A pale frame is wanted round the dark camera window of a toy drone. It gives the camera its look and covers the joint between the two halves of the camera head.

Heights are from the head's tilt axis, widths from its centre plane.

- Front of the head: 18 wide, from -7.6 to +9.2, lying 8.6 ahead of the axis. The joint runs up its middle, above and below the window. Its upper and lower edges are rounded at 1.5 and its side edges bevelled by 0.7, so it is flat only from -6.1 to +7.7 and over a width of 16.6.
- Window: 13 x 12.6, centred at +0.8. Its plate has a raised bar, 0.3 proud of the head, from 3.7 on the craft's right to 5.6 on its left, between +3.8 and +6.3. Leave it free.
- The lens, at +0.8 in the middle, looks 35° to every side.
- The head tilts through 95° under a brow 15.1 above the axis.
- No load but handling; nothing sharp to the touch.
- 200,000 a year.

A flat ring glued over the front covers the joint and needs no fixings in view. It is moulded in pale ABS, because the colour is its purpose and glue holds well on it.

The outline is 17.4 x 16.4 mm with 3 mm corners, 0.3 mm inside the head's sides, so a slight shift in gluing doesn't overhang. Its outer edges slope at 20° and the opening flares at 15° toward the front. Both soften the edge and let the ring leave the mould.

At 1.2 mm thick its furthest corner turns at 13 mm from the tilt axis, clear of the brow. The opening is 12.8 x 12.4 mm at the back, which leaves about 2 mm of ring there or more on every side. One upper corner is cut by a slanting edge that passes the raised bar by about half a millimetre. Beside it is a small round dimple.

A flat back alone doesn't suit the head's rounded and bevelled edges. It would rest on only 0.6 mm of the head above and below the window, and its outer edge would stand 0.75 mm off the head there and 0.5 mm off at the sides, where a fingernail can catch it. So the back has a rim that follows the head's edges and leaves about 0.1 mm for glue. At the outer edge it is 0.5 to 0.65 mm deep above and below and nearly 0.4 mm at the sides. It dies out at the corners, where the flat back is already that close to the head. Its thin edge lies against the head, where no finger meets it.

The head's chin has a round boss that rises just behind the ring's lower edge, 4.4 mm to the craft's left. The rim gives way to it, and the boss itself closes the gap there.

The part in OpenSCAD (millimetres):

```openscad
// Bezel.

$fn = 96;

HEAD_HALF = 9;
HEAD_FRONT = -8.6;
HEAD_TOP = 9.2;
HEAD_BOTTOM = -7.6;
HEAD_WINDOW = [13, 12.6];
LENS_Z = 0.8;
BEZEL_T = 1.2;
HEAD_EDGE_R = 1.5;
HEAD_ROWS = [[-HEAD_HALF, 0.8], [0.7 - HEAD_HALF, 0.1], [0, 0], [HEAD_HALF - 0.7, 0.1], [HEAD_HALF, 0.8]]; // x, and how far the head is drawn in there
GLUE = 0.12; // between the rim and the head
CHIN_BOSS = [4.4, -4.4]; // the chin's boss rises behind the ring's lower edge
CHIN_ROOM_R = 4.3;

function rect(u0, u1, v0, v1, r) = [[u0, v0, r], [u1, v0, r], [u1, v1, r], [u0, v1, r]];

function unit(v) = v / norm(v);

// The centre of a corner's rounding, from the corner and the directions of its sides
function centre(p, a, b, r) = p + [-a.y - b.y, a.x + b.x] * r / (1 + a * b);

// A convex outline of [x, z, radius], anticlockwise, at y = w0 extruded to w1;
// it narrows by the draft, or widens if that is negative.
module prism(points, w0, w1, draft) {
    n = len(points);
    spots = [for (p = points) [p.x, p.y]];
    height = abs(w1 - w0);
    hull()
        for (k = [0 : n - 1]) {
            p = spots[k];
            r = points[k][2];
            c = centre(p, unit(p - spots[(k + n - 1) % n]), unit(spots[(k + 1) % n] - p), r);
            translate([c.x, w0, c.y])
                rotate([w1 < w0 ? 90 : -90, 0, 0])
                    cylinder(h = height, r1 = r, r2 = r - height * tan(draft));
        }
}

// The front of the head, with its rounded upper and lower edges and room for glue
module head() {
    hull()
        for (z = [HEAD_BOTTOM + HEAD_EDGE_R, HEAD_TOP - HEAD_EDGE_R])
            translate([0, HEAD_FRONT + HEAD_EDGE_R, z])
                rotate([0, 90, 0])
                    rotate_extrude()
                        polygon([
                            [0, -HEAD_HALF],
                            for (row = HEAD_ROWS) [HEAD_EDGE_R + GLUE - row[1], row[0]],
                            [0, HEAD_HALF]
                        ]);
}

outline = rect(0.3 - HEAD_HALF, HEAD_HALF - 0.3, HEAD_BOTTOM + 0.2, HEAD_TOP - 0.2, 3);

x = -(HEAD_WINDOW[0] - 0.2) / 2;
z = LENS_Z + (HEAD_WINDOW[1] - 0.2) / 2;
window = [
    [x, 2 * LENS_Z - z, 1.6],
    [-x, 2 * LENS_Z - z, 1.6],
    [-x, z, 1.6],
    [x + 2.4, z, 1],
    [x, LENS_Z - 1, 1]
];

difference() {
    // The ring, with a plate behind it
    hull() {
        prism(outline, HEAD_FRONT, HEAD_FRONT + 0.8, 1);
        prism(outline, HEAD_FRONT, HEAD_FRONT - BEZEL_T, 20);
    }

    // The rim is what the head and its chin's boss leave of the plate behind the ring
    intersection() {
        union() {
            head();
            translate([CHIN_BOSS.x, CHIN_BOSS.y, HEAD_BOTTOM - 1])
                cylinder(h = 1 - HEAD_BOTTOM - 2 + 2 * -HEAD_BOTTOM + 1 + HEAD_BOTTOM - 0 + HEAD_BOTTOM + 1, r = CHIN_ROOM_R);
        }
        translate([-HEAD_HALF - 1, HEAD_FRONT, HEAD_BOTTOM - 2])
            cube([2 * HEAD_HALF + 2, 10, HEAD_TOP - HEAD_BOTTOM + 4]);
    }

    // The opening and the dimple
    prism(window, HEAD_FRONT + 0.1, HEAD_FRONT - BEZEL_T - 0.1, -15);
    translate([x - 0.1, HEAD_FRONT - BEZEL_T + 0.25, z - 0.6])
        rotate([90, 0, 0])
            cylinder(h = 2.25 - BEZEL_T, d = 1);
}
```
